Eight cables come out of a robot's elbow, pass over the drive inside, and turn down behind it to the motors. They must be clamped at that turn, in the middle of an open window in the housing's rear face. Datum: this rear face, with z from the elbow axis, and y along that axis from the housing's middle.

- Housing: M4 threads at y ±47, z 22. The window reaches 40 mm either side at that height, and up to z 84.
- Cables: a flat bundle 18.2 mm wide and 7.1 high, centred on y 0, its underside at z 66. It runs straight rearward.
- A 4.8 mm cable tie must hold it 7 mm inside the rear face, and must not slip off.
- Pull: up to 50 N, in any direction.
- A cover closes over it with about 20 mm of room.
- 3,000 a year.

The only metal to hold on to is beside the window, and the clamping point is in the middle of it, higher up and further in. So two arms, 12 mm wide and 4 thick, rise from the threads and meet in a small plate at the top. From there a tongue reaches 13 mm into the housing.

The cables lie on the tongue, which is as wide as the bundle, 18.2 mm, and 2.9 thick. With 50 N at the tie it bends at 50 × 7 / 25.5 = 14 MPa. The arms are weaker: a rearward pull, 44 mm above the screws, bends each at about 25 × 44 / 32 = 34 MPa, so they are to be tested. In plain PA6, whose modulus falls to about 1,000 MPa when moist, they would also be too soft. A free arm, 57.5 mm long, would give 25 × 57.5³ / (3 × 1,000 × 64) = 25 mm, and their joint at the top saves less than half of that, so the pull would draw the tie out of the housing. So the bridge is moulded in PA6 with 30 % glass, which is about five times as stiff and keeps this to 5 mm at most. Under its tip a lip stands 2.1 mm down, just past the tie's place, so the tie can't work off the end. Behind the plate the cables are free to turn down. They bend over its upper rear edge, which would chafe them if it were sharp, so it is rounded to 1 mm.

The mould opens along the tongue, and one slide frees the lip beneath it.

The part in CadQuery (millimetres):

```python
"""Elbow harness bridge, of PA6 with 30 % glass. It spans the housing's rear window. The leads from the elbow are tied on its tongue, behind a lip, and turn down at its back.
x runs forward from the elbow axis, so the housing's rear face lies at x = -78."""

import math
import cadquery as cq

DRAFT, PIN_DRAFT = 1.2, 0.6  # walls; core pins and ribs
CLEARANCE = {3: 3.4, 4: 4.5, 5: 5.5, 6: 6.6, 8: 9, 10: 11, 16: 18}

HOUSING_REAR = -78
POST_HALF = 6
ELBOW_HARNESS_HALF = (9.1, 3.55)
ELBOW_SADDLE = (HOUSING_REAR + 7, 0, 66)
SCREW_Y, SCREW_Z = 47, 22
GRIP = 4

(x, _, top), half = ELBOW_SADDLE, ELBOW_HARNESS_HALF[0]
rear = cq.Plane(origin=(HOUSING_REAR, 0, 0), xDir=(0, -1, 0), normal=(-1, 0, 0))

bridge = (
    cq.Workplane(rear)
    .center(0, top - 6)
    .rect(2 * (half + 1), 12)
    .extrude(GRIP, taper=DRAFT)
    .faces(">Z")
    .edges("not >X")
    .fillet(1)  # the plate's upper edges, at its rear and sides: the cables bend over the rear one
)

# arms from the plate down to the screws
run, drop = SCREW_Y - 3, top - 7 - SCREW_Z
for side in (-1, 1):
    arm = (
        cq.Workplane(rear)
        .moveTo(side * (SCREW_Y + 3) / 2, (SCREW_Z + top - 7) / 2)
        .slot2D(math.hypot(run, drop) + 2 * POST_HALF, 2 * POST_HALF, math.degrees(math.atan2(-drop, side * run)))
        .extrude(GRIP, taper=DRAFT)
    )
    bridge = bridge.union(arm)

tongue = (
    cq.Workplane("YZ", origin=(HOUSING_REAR, 0, top - 2.9 / 2))
    .placeSketch(cq.Sketch().rect(2 * half, 2.9).vertices().fillet(1))
    .extrude(x + POST_HALF - HOUSING_REAR, taper=PIN_DRAFT)
)
lip = (
    cq.Workplane("YZ", origin=(x + 3, 0, top - 3))
    .rect(2 * (half - 2), 4)
    .extrude(2.5)
    .edges("|X")
    .fillet(1)
)
screw_holes = (
    cq.Workplane(rear)
    .pushPoints([(-SCREW_Y, SCREW_Z), (SCREW_Y, SCREW_Z)])
    .circle(CLEARANCE[4] / 2)
    .extrude(GRIP + 1, both=True)
)

result = bridge.union(tongue).union(lip).cut(screw_holes)
```
